- A sheet of the steel core under a servo motor's magnets. The core is four packs long, each turned 5 degrees from the next. Baked varnish bonds the sheets of a pack together.
- Shaft: ground to 20.06 mm h6; the core is pressed on and passes 14 N m at up to 3,000 rpm.
- Magnets: six round each pack, 25 mm long, inner radius 18.25 mm, 51 degrees of arc. They are bonded on and must be placed evenly without a jig.
- Each pole brings 1.5 mWb, steady with respect to the core.
- A pack should be slightly longer than its magnets, by less than 0.5 mm.
- Enough sheets for 4,000 packs a year.

The flux in the core hardly changes, so it needs no electrical steel. Plain DC01 sheet of 1.21 mm serves: 21 sheets make a pack of 25.4 mm for the 25 mm magnets. That is 84,000 sheets a year, which justifies a progressive die.

Ordinary sheet of this gauge can be 0.05 mm off, which makes a pack 1 mm too short or too long. The die must therefore be fed with precision-rolled strip, measured before punching: with its varnish, a sheet must be 1.191 to 1.214 mm thick to keep the pack 0 to 0.5 mm longer than its magnets.

The rim is 36.4 mm across, which leaves 0.05 mm for the adhesive. Six ribs, 2.6 mm wide and 1 mm high, stand in the 2.9 mm gaps between the magnets. They space them and back up the bond against torque.

A punched bore is too rough for a press fit that must carry torque. It is punched small and, once the pack is bonded, reamed to 20 H7, so the core is at least 0.026 mm tight on the shaft.

Six 3 mm holes lie under the middles of the magnets, where the flux divides and little of it runs round the core.

CAD program (FreeCAD, mm):

```python
"""Rotor lamination."""

import FreeCAD as App
import Part
from FreeCAD import Vector

POLES = 6
POLE_PITCH = 360 / POLES
CORE_D = 36.4
CORE_BORE = 20
CORE_RIB_W, CORE_RIB_H, CORE_RIB_R, CORE_HOLE, CORE_HOLE_RADIUS = 2.6, 1, 0.6, 3, 14
CORE_SHEET = 1.21

origin = Vector(0, 0, 0)
axis = Vector(0, 0, 1)

# the seam of the rim lies under the first rib
lamination = Part.makeCylinder(CORE_D / 2, CORE_SHEET)
lamination.rotate(origin, axis, POLE_PITCH / 2)

# ribs that place the magnets
rib = Part.makeBox(2 * CORE_RIB_H, CORE_RIB_W, CORE_SHEET,
                   Vector(CORE_D / 2 - CORE_RIB_H, -CORE_RIB_W / 2, 0))
rib = rib.makeFillet(CORE_RIB_R, [e for e in rib.Edges if e.BoundBox.ZLength > CORE_SHEET / 2])
ribs = [rib.rotated(origin, axis, (i + 0.5) * POLE_PITCH) for i in range(POLES)]
lamination = lamination.multiFuse(ribs).removeSplitter()

lamination = lamination.cut(Part.makeCylinder(CORE_BORE / 2, CORE_SHEET))

hole = Part.makeCylinder(CORE_HOLE / 2, CORE_SHEET, Vector(CORE_HOLE_RADIUS, 0, 0))
for i in range(POLES):
    lamination = lamination.cut(hole.rotated(origin, axis, i * POLE_PITCH))

result = lamination
Part.show(result)
```
